- The C-shaped body of a screw clamp that holds a loose bar and a sheet down on the bed of a sheet metal brake. Two per machine, 4,000 a year.
- Datum: the screw's axis, and the underside of the bed.
- Bed: 6.5 mm thick, rear edge 41.5 mm behind the axis. A leg hangs down from its front, with its rear face 20.5 mm ahead of the axis.
- The clamp goes on from the rear and must bear on the bed's underside in line with the screw.
- Bench top: 53.5 mm below the datum.
- Screw boss: 22 mm diameter, 22 mm long, on the screw's axis, its middle 108.5 mm above the datum. The frame carries it from behind.
- Load: 3.7 kN in normal use, 5.6 kN when overtightened, spreading the jaws along the screw's axis.
- If it fails it must bend, not snap.

At 4,000 a year a forging die is hard to pay for, so the frame is a flat profile, laser-cut from 10 mm S355. Left unhardened, it bends before it breaks, and the boss can be welded to it.

The throat is 45 mm, which leaves 3.5 mm behind the bed and 1.4 mm at the rounded lower corner. That puts the middle of the 28 mm spine 59 mm from the screw. At 5.6 kN the spine carries 5,570 × 59 / 1,307 = 251 MPa in bending plus 20 MPa in tension, against a yield of 355 MPa. Both arms are 21 mm deep at the spine.

A raised anvil, 18 mm wide and 5 mm high, keeps the reaction under the screw and the rest of the jaw off the bed. The lower jaw reaches 26 mm down, well clear of the bench.

The inner corners have 11 mm radii to spread the stress. I still estimate that their skin yields from about 4.4 kN, which leaves a very slight spread after overtightening.

CAD program (OpenSCAD, mm):

```openscad
// Clamp frame.

$fn = 192;

THROAT = 45;
SPINE_W = 28;
ARM_H = 21;
OPENING = 98;
PLATE_T = 10;
OUTER_R = 31;
INNER_R = 11;
ANVIL_W = 18;
ANVIL_H = 5;
TIP_R = 2;
BOSS_D = 22;

back = THROAT + SPINE_W;
top = OPENING + ARM_H;
bottom = -ANVIL_H - ARM_H;

// [x, z, corner radius]
outline = [
    [BOSS_D / 2, top, 0],
    [BOSS_D / 2, OPENING, 0],
    [THROAT, OPENING, INNER_R],
    [THROAT, -ANVIL_H, INNER_R],
    [ANVIL_W / 2 + ANVIL_H, -ANVIL_H, 0],
    [ANVIL_W / 2, 0, 0],
    [-ANVIL_W / 2, 0, TIP_R],
    [-ANVIL_W / 2, -2 * ANVIL_H, TIP_R],
    [ANVIL_W, bottom, 0],
    [back, bottom, OUTER_R],
    [back, top, OUTER_R],
];

function xy(p) = [p[0], p[1]];
function unit(v) = v / norm(v);

// Points of the arc of radius r that rounds corner p between its neighbours a and b
function corner_arc(a, p, b, r) =
    let (
        u = unit(a - p),
        v = unit(b - p),
        half = acos(u * v) / 2,
        centre = p + unit(u + v) * r / sin(half),
        from = p + u * r / tan(half) - centre,
        start = atan2(from[1], from[0]),
        turn = sign(u[1] * v[0] - u[0] * v[1]) * (180 - 2 * half),
        steps = ceil($fn * abs(turn) / 360)
    )
    [for (i = [0 : steps])
        let (t = start + turn * i / steps)
        centre + r * [cos(t), sin(t)]];

module rounded_polygon(points) {
    n = len(points);
    polygon([
        for (i = [0 : n - 1])
            let (p = points[i])
            each p[2] == 0
                ? [xy(p)]
                : corner_arc(xy(points[(i + n - 1) % n]), xy(p),
                             xy(points[(i + 1) % n]), p[2])
    ]);
}

module frame() {
    rotate([90, 0, 0])
        linear_extrude(height = PLATE_T, center = true)
            rounded_polygon(outline);
}

frame();
```
